A spraying drone has an open ladder frame. This part is the rung at each end, and the battery tray hangs from the rear one.

- It lies between two side rails whose inner faces are 340 mm apart, and between two deck plates 60 mm apart.
- Four upright M4 bolts pass through both decks and the part, at 35 and 105 mm to each side of its middle. Each runs in a spacer tube 8 mm across, cut to suit, which goes in from above.
- Room across the bolt line: 11 mm to the deck's edge on one side, 20 mm to cable grommets on the other.
- Load: the tray's two hangers pull down with 50 N each, at the outer bolts, in a 3 g landing.
- Outdoors, with spray chemicals and daily washing.
- 400 a year.

The 60 mm deck gap sets the height, so I take a standard 6061 box tube, 20 x 60 x 1.2 mm, saw it to 339 mm and drill it in a jig. That leaves 0.5 mm at each rail.

Strength is no issue. Two 50 N pulls, 65 mm in from the ends, give 3.3 N m on a section modulus of about 2,650 mm3, little more than 1 MPa before the holes are taken off.

The bolts are the real problem, since they would crush a 1.2 mm wall. Each hole is therefore 8.1 mm in the top wall and 4.5 mm in the floor. The 8 mm spacer drops through the top and stands on the floor, and the clamping force runs through it from deck to deck. The part is anodised against the chemicals.

CAD program (OpenSCAD, mm):

```openscad
// Cross member.

$fn = 96;

CLEAR_M4 = 4.5;
FRAME_H = 60;
BOX_W = 20;
BOX_WALL = 1.2;
RAIL_X = 180;
CROSS_L = 2 * RAIL_X - BOX_W - 1;
CRADLE_BOLT_X = 35;
TRAY_BOLT_X = 105;
SPACER_D = 8;
BOTH = [-1, 1];
CROSS_BOLTS = [for (x = [CRADLE_BOLT_X, TRAY_BOLT_X], s = BOTH) s * x];
SPACER_HOLE = SPACER_D + 0.1;
eps = 0.01;

module box_tube() {
    difference() {
        cube([CROSS_L, BOX_W, FRAME_H], center = true);
        cube([CROSS_L + 2 * eps, BOX_W - 2 * BOX_WALL, FRAME_H - 2 * BOX_WALL], center = true);
    }
}

// Spacer hole through the top wall, screw hole through the bottom wall
module bolt_hole() {
    cylinder(d = SPACER_HOLE, h = FRAME_H / 2 + eps);
    translate([0, 0, -FRAME_H / 2 - eps])
        cylinder(d = CLEAR_M4, h = FRAME_H / 2 + 2 * eps);
}

difference() {
    box_tube();
    for (x = CROSS_BOLTS)
        translate([x, 0, 0])
            bolt_hole();
}
```
